A 4 mm pin plugs into this contact and passes 30 A to the installer's wire, 2.5 to 6 mm² stranded. The pressure on the pin comes from a separate spring band, 10.6 mm long and 4.58 mm across, which must stay captive inside with little end play.

Distances are from the mouth, which stops on a plastic lip with a 4.2 mm hole. The pin goes 6 mm in. The housing's bore is 5.65 mm, with 6.5 mm of room from 20.2 to 23 mm. At 23.3 mm stand the tips of four steel fingers, 1.8 mm wide and 0.2 thick, closed to 5.5 mm; the contact arrives at any angle and must snap behind them. Their hoop, 6.4 mm across inside, ends at 30.4 mm. The bore there is 7.15 mm up to 31.4 mm, and 7.8 to 7.9 mm from 32 mm on.

Keep at least 4 mm² of section. The wire may be tugged with 50 N. Make 500,000 a year, cheaply.

Since the band does the springing, the socket can be soft, highly conductive copper. It is stamped from 0.46 mm strip, tinned and rolled to a 5.5 mm tube whose 4.58 mm bore fits the band. 

The tube is closed round the band. Its mouth is rolled in to 4.2 mm over the first 0.5 mm, and four dimples 0.3 mm deep stand at 11.2 mm. That leaves 10.7 mm for a 10.6 mm band, and the mouth still passes the pin.

Six barbs end at 23 mm, 0.3 mm short of the fingertips. They rise 0.4 mm and span 26 degrees each, so some meet the fingers at every angle. Barbs of 36 degrees would leave only 3.5 mm² at their sheared faces, 0.5 less than asked. At 26 degrees, the whole wall between them is 4.1 mm² by itself.

The tube opens at 27.5 mm into a neck of 4.0 mm². The crimp wings begin at 30.5 mm, just clear of the hoop. They pass the 7.9 mm bore while open, and four ribs bite the strands.

The part in build123d (millimetres):

```python
"""Socket."""

from build123d import *

EDGE = 0.3
HOLE_D = 4.2
SOCKET_L = 35
BARREL_D = 5.5
STRIP, SEAM = 0.46, 0.04
BARBS = 6
BARB_ARC = 26  # leaves 4.1 mm2 of whole wall between the barbs
BARB_L = 2.5
BARB_H = 0.4
SOCKET_BARBS = 23
DIMPLES, DIMPLE_ARC, DIMPLE_L, DIMPLE_H, DIMPLE_AT = 4, 24, 1.5, 0.3, 11.2
BARREL_BORE, ENTRY_L = BARREL_D - 2 * STRIP, 0.5  # the tube's mouth is rolled in, to keep the band inside
TAIL_L, NECK_H, WING_L, WING_SLANT = 7.5, 0.4, 4.5, 1.2  # the tail runs from the barrel to the end
WING_H = 2.5  # crimp for 2.5 to 6 mm2; its wings are low enough to pass the 7.9 mm bore while still open
RIBS, RIB_PITCH, RIB_W, RIB_H, RIB_TOP = 4, 0.85, 0.4, 0.12, 1.6
UPRIGHT = (Align.CENTER, Align.CENTER, Align.MIN)


def turned(*skin):
    """A body of revolution about x, from (x, diameter) or (x, diameter, fillet) along its skin."""
    with BuildPart() as solid:
        with BuildSketch() as half:
            Polygon((skin[-1][0], 0), *[(x, d / 2) for x, d, *_ in reversed(skin)], (skin[0][0], 0), align=None)
            for x, d, radius in [point for point in skin if len(point) == 3]:
                fillet(half.vertices().sort_by_distance((x, d / 2, 0))[0], radius)
        revolve(axis=Axis.X)
    return solid.part


def trough(d, wall, top):
    """The section of an open crimp: half a ring, and upright sides."""
    with BuildSketch() as section:
        with Locations((0, d)):
            SlotCenterToCenter(2 * d, d, rotation=90)
            SlotCenterToCenter(2 * d, d - 2 * wall, rotation=90, mode=Mode.SUBTRACT)
        split(bisect_by=Plane.XZ.offset(-top))
    return section.sketch


def tail(length, d):
    """A low neck, and the crimp's two wings."""
    neck, wing = length - TAIL_L, length - WING_L
    with BuildPart() as part:
        with BuildSketch(Plane.YZ.offset(neck)):
            add(trough(d, STRIP, WING_H))
        extrude(amount=TAIL_L)
        with BuildSketch(Plane.XZ):
            Polygon((neck, NECK_H), (wing, NECK_H), (wing + WING_SLANT, WING_H), (neck, WING_H), align=None)
        extrude(amount=d, both=True, mode=Mode.SUBTRACT)
    return part.part


def lanced(barrel, count, arc, root, face, height):
    """The barrel with a circle of wedges pushed out of its wall, or into it if their height is negative."""
    with BuildPart() as part:
        add(barrel)
        for r, outward in ((BARREL_D / 2, 1), (BARREL_BORE / 2, -1)):
            with BuildSketch(Plane.XY.rotated((90 + 180 / count - arc / 2, 0, 0))):
                Polygon((root, r), (face, r), (face, r + height), align=None)
            wedge = revolve(axis=Axis.X, revolution_arc=arc, mode=Mode.PRIVATE)
            add([wedge.rotate(Axis.X, 360 / count * k) for k in range(count)], mode=Mode.ADD if outward * height > 0 else Mode.SUBTRACT)
    return part.part


def contact(length, barbs):
    """A tube with a rolled-in mouth, barbs, a ribbed crimp and a seam."""
    end = length - TAIL_L
    with BuildPart() as tube:
        add(turned((0, BARREL_D, EDGE), (end, BARREL_D)))
        add(turned((0, HOLE_D + EDGE), (EDGE, HOLE_D), (ENTRY_L, HOLE_D), (ENTRY_L, BARREL_BORE), (end, BARREL_BORE)), mode=Mode.SUBTRACT)
    with BuildPart() as part:
        add([lanced(tube.part, BARBS, BARB_ARC, barbs - BARB_L, barbs, BARB_H), tail(length, BARREL_D)])
        for d, mode in ((BARREL_BORE, Mode.ADD), (BARREL_D, Mode.SUBTRACT)):
            with BuildSketch(*[Plane.YZ.offset(length - RIB_PITCH * (k + 1)) for k in range(RIBS)]):
                add(trough(d, RIB_H, RIB_TOP))
            extrude(amount=RIB_W / 2, both=True, mode=mode)
        Box(2 * length, SEAM, BARREL_D, align=UPRIGHT, mode=Mode.SUBTRACT)
    return part.part


barrel = contact(SOCKET_L, SOCKET_BARBS)
count = DIMPLES
arc = DIMPLE_ARC
root = DIMPLE_AT + DIMPLE_L
face = DIMPLE_AT
height = -DIMPLE_H

with BuildPart() as part:
    add(barrel)
    for r, outward in ((BARREL_D / 2, 1), (BARREL_BORE / 2, -1)):
        with BuildSketch(Plane.XY.rotated((90 + 180 / count - arc / 2, 0, 0))):
            Polygon((root, r), (face, r), (face, r + height), align=None)
        wedge = revolve(axis=Axis.X, revolution_arc=arc, mode=Mode.PRIVATE)
        add([wedge.rotate(Axis.X, 360 / count * k) for k in range(count)], mode=Mode.ADD if outward * height > 0 else Mode.SUBTRACT)

result = part.part
```
